- Front wall of the cover over the computer of a desktop robot arm. It carries the front edge of a flat lid.
- Datum: the arm's turning axis on the base plate's top face; y to the rear, z up.
- Base plate: M3 screws come up from below at x ±36, y 75.5. The plate is 122 wide here.
- Lid: its underside lies at z 48.5; M3 screws come down at x ±52, y 94.5.
- The turntable's edge reaches back to y 62 between z 35 and z 49.
- Four flat three-wire leads run forward from sockets at y 95, z 22.5. They cross the wall near z 22, between x -25 and x 23, and are threaded with their 11 x 5 plugs on.
- No working load, only knocks and hands on the lid. Dry classrooms.
- 2,000 a year.

The lid's screws lie 19 mm behind the plate's, and an upright wall would need a top flange of some 30 mm to reach them. So the wall starts at y 59 and leans back at 60°, which also takes it past the turntable's lower edge with 15 mm to spare.

It is 1.5 mm 5052-H32, laser-cut, folded twice and powder-coated; 2,000 a year needs no die. A 22 mm foot and a 13 mm top flange both turn to the rear, under the cover. All screws come from outside, and loose nuts behind them would be awkward to hold, so foot and flange have 4.2 mm holes for self-clinching M3 nuts.

The width of 114 mm leaves 4 mm of plate on each side. Two slots of 44 x 11 mm, centred 25 mm up the slope, pass the leads. Seen from the front, through the leaning sheet, they are still open 8.8 mm high, enough for a plug.

The part in CadQuery (millimetres):

```python
"""Front wall. z = 0 is the desk, 13 mm below the base plate's top face; x and y are the brief's."""

import math
import cadquery as cq

THIN = 1.5  # the cover's sheet
CLINCH_NUTS = {3: (4.2, 6.3, 1.5), 4: (5.4, 7.9, 2)}  # self-clinching: hole, across, high
CLINCH_HOLE = CLINCH_NUTS[3][0]  # for the M3 nuts
PLATE_T = 2.5
CUP_H = 10.5
PLATE_TOP = CUP_H + PLATE_T
COVER_HALF, COVER_TOP, COVER_FRONT, COVER_REAR = 57, 61.5, 59, 216
FRONT_SLOPE, REAR_SLOPE, REAR_KNEE = 60, 55, 43
FRONT_EAVE = COVER_FRONT + (COVER_TOP - PLATE_TOP) / math.tan(math.radians(FRONT_SLOPE))
REAR_EAVE = COVER_REAR - (COVER_TOP - REAR_KNEE) / math.tan(math.radians(REAR_SLOPE))
TOP_FLANGE, LID_SCREW_X, LID_SCREW_IN = 13, 52, 7.5
FRONT_FOOT, REAR_FOOT, WALL_SCREW_X, WALL_SCREW_IN = 22, 14, 36, 5.5
LID_SCREWS = [(x, y) for y in (FRONT_EAVE + LID_SCREW_IN, REAR_EAVE - LID_SCREW_IN) for x in (-LID_SCREW_X, LID_SCREW_X)]
WALL_SCREWS = [(x, y) for y in (COVER_FRONT + FRONT_FOOT - WALL_SCREW_IN, COVER_REAR - REAR_FOOT + WALL_SCREW_IN) for x in (-WALL_SCREW_X, WALL_SCREW_X)]
FRONT_SLOT, FRONT_SLOT_AT = (44, 11), (27, 25)  # across, and up the slope


def polar(r, degrees):
    return r * math.cos(math.radians(degrees)), r * math.sin(math.radians(degrees))


def both_sides(points):
    return [(side * x, y) for x, y in points for side in (1, -1)]


def inner_face(z):
    """y of the sloping sheet's inner face at height z."""
    slope = math.radians(FRONT_SLOPE)
    return COVER_FRONT + (z - PLATE_TOP) / math.tan(slope) + THIN / math.sin(slope)


FRONT_FACE = cq.Plane((0, COVER_FRONT, PLATE_TOP), (1, 0, 0), (0, *polar(1, FRONT_SLOPE + 90)))

outside = [(FRONT_EAVE + TOP_FLANGE, COVER_TOP), (FRONT_EAVE, COVER_TOP), (COVER_FRONT, PLATE_TOP), (COVER_FRONT + FRONT_FOOT, PLATE_TOP)]
inside = [
    (FRONT_EAVE + TOP_FLANGE, COVER_TOP - THIN),
    (inner_face(COVER_TOP - THIN), COVER_TOP - THIN),
    (inner_face(PLATE_TOP + THIN), PLATE_TOP + THIN),
    (COVER_FRONT + FRONT_FOOT, PLATE_TOP + THIN),
]

wall = cq.Workplane("YZ").polyline(outside + inside[::-1]).close().extrude(COVER_HALF, both=True)

# the bends, inner faces first: the outer radius would reach the sharp inner corner
for corners, radius in ((inside, THIN), (outside, 2 * THIN)):
    for y, z in corners[1:3]:
        wall = wall.edges(cq.selectors.NearestToPointSelector((0, y, z))).fillet(radius)

# for the bus leads
wall = wall.cut(
    cq.Workplane(FRONT_FACE)
    .pushPoints(both_sides([FRONT_SLOT_AT]))
    .slot2D(*FRONT_SLOT)
    .extrude(THIN, both=True)
)

for screws, top in ((LID_SCREWS[:2], COVER_TOP), (WALL_SCREWS[:2], PLATE_TOP + THIN)):
    wall = wall.cut(
        cq.Workplane("XY", origin=(0, 0, top))
        .pushPoints(screws)
        .circle(CLINCH_HOLE / 2)
        .extrude(-THIN)
    )

result = wall
```
